A side plate closes the flank of a parking robot's frame between two swinging arms, and holds the light sensor that looks for the tyre. From the middle of its foot on the base plate, a cross rib meets its inner face at 0, a bridge plate that may rest only on machined faces lies 87 mm up, and the arms, when swung out, come as near as 97 mm on either side; the sensor has an M12 × 1 body and looks outward from 30 mm to one side, 17 mm up. It sees knocks, water and salt but no car load, and 200 are needed each year.

The arms set the length. At 180 mm the plate ends 7 mm short of each swung-out arm, which leaves room for weld distortion. Its height of 86 mm keeps it 1 mm below the bridge.

It is a plain rectangle, laser-cut from 8 mm S355 and welded to the base plate and the cross rib. An M12 × 1 thread straight through the plate takes the sensor. Eight turns carry it, turning it sets how far it looks out, and a thin M12 × 1 nut against the outer face locks it there, so no bracket is needed. The thread is cut after welding, and the plate is then powder-coated with the frame against the salt, with the thread plugged, as powder would clog it.

CAD program (CadQuery, mm):

```python
"""Skirt. x runs along it from its middle, y up from the floor, which lies 23 below its foot, and z outward from its inner face."""

import cadquery as cq

PLATE, CLEARANCE = 8, 15
BASE_TOP = CLEARANCE + PLATE
SKIRT_HALF = 90
BRIDGE_Z = 110
TYRE_SENSOR = (30, 40)
TYRE_SENSOR_THREAD = 12  # M12 x 1, right through


def skirt_outline():
    """It stays clear of the bridge, which lies on machined faces only."""
    height = BRIDGE_Z - 1 - BASE_TOP
    return cq.Workplane("XY").center(0, BASE_TOP + height / 2).rect(2 * SKIRT_HALF, height)


result = (
    skirt_outline()
    .extrude(PLATE)
    .faces(">Z")
    .workplane(origin=(0, 0, PLATE))
    .pushPoints([TYRE_SENSOR])
    .hole(TYRE_SENSOR_THREAD)
)
```
